The foot of a telescopic strut has to spin freely on a wearer's belt and tilt 32 degrees from the socket's axis. Heights are from the centre of rotation. A ring with a 20.3 mm bore and an 18.8 mm throat is slid on from the strut's end before assembly. Its conical mouth, at 32 degrees to the axis, widens from the throat at 4.7 mm to 23 mm across at 8 mm, and is the tilt stop. The strut's end plug has an M10 × 1.5 thread up to 50 mm, below it a recess 18.5 mm across with its floor at 32.5 mm and its mouth at 30 mm. In work the strut presses down with up to 60 N; forced against the stop it bends the joint with 10 N m. Rain and dust reach it. Yearly quantity: 1,000.

Bending at the tilt stop decides this piece. The mouth's flank, carried down to the ball's centre, is 6.5 mm from the axis. A stem that lies flat along it has a radius of 6.5 × cos 32° = 5.5 mm, so the stem is 11 mm thick. It runs into the 20 mm ball at full diameter, without a waist.

Two flats, 10 mm apart, take a spanner. They are the stem's weakest section, with 127 mm³: 10 N m gives 79 MPa, low for tempered 42CrMo4.

An 18 mm collar, 2.5 mm thick, sits flush in the plug's recess and takes the bending off the M10 thread. It still passes the ring's throat. A relief 8 mm across lets the collar seat fully.

The stud is turned from both ends of a bar and nickel plated.

The part in build123d (millimetres):

```python
"""Ball stud. The stem runs into the ball at its full diameter. The collar seats in the plug, and takes the bending off the thread."""

from math import asin, cos, degrees, radians
from build123d import *

BALL_D = 20
STEM_D, STEM_BLEND, STEM_TOP, STEM_FLATS, FLATS_Z = 11, 1, 30, 10, (20, 27)
STUD_COLLAR_D, STUD_COLLAR_T = 18, 2.5  # sunk flush in the end plug
STUD_D = 10
STUD_THREAD = 15
STUD_RELIEF_D = 8
STUD_RELIEF_L = 2.5
FOOT = (Align.CENTER, Align.CENTER, Align.MIN)
NECK_ANGLE = degrees(asin((STEM_D / 2 + STEM_BLEND) / (BALL_D / 2 + STEM_BLEND)))
NECK_Z = (BALL_D / 2 + STEM_BLEND) * cos(radians(NECK_ANGLE))
STUD_SEAT = STEM_TOP + STUD_COLLAR_T
STUD_START = STUD_SEAT + STUD_RELIEF_L
STUD_END = STUD_START + STUD_THREAD
STUD_SECTION = [(STUD_COLLAR_D / 2, STEM_TOP), (STUD_COLLAR_D / 2, STUD_SEAT), (STUD_RELIEF_D / 2, STUD_SEAT), (STUD_RELIEF_D / 2, STUD_START), (STUD_D / 2, STUD_START), (STUD_D / 2, STUD_END - 1), (STUD_D / 2 - 1, STUD_END)]

with BuildPart() as stud:
    with BuildSketch(Plane.XZ):
        with BuildLine():
            ball = CenterArc((0, 0), BALL_D / 2, -90, 180 - NECK_ANGLE)
            stem = Line((STEM_D / 2, NECK_Z), (STEM_D / 2, STEM_TOP - STEM_BLEND))
            TangentArc(ball @ 1, stem @ 0, tangent=ball % 1)
            blend = TangentArc(stem @ 1, (STEM_D / 2 + STEM_BLEND, STEM_TOP), tangent=stem % 1)
            Polyline(blend @ 1, *STUD_SECTION, (0, STUD_END), (0, -BALL_D / 2))  # M10 with its relief
        make_face()
    revolve(axis=Axis.Z)
    with Locations([(0, y * (STEM_FLATS / 2 + 2), FLATS_Z[0]) for y in (-1, 1)]):
        Box(STEM_D, 4, FLATS_Z[1] - FLATS_Z[0], align=FOOT, mode=Mode.SUBTRACT)

result = stud.part
```
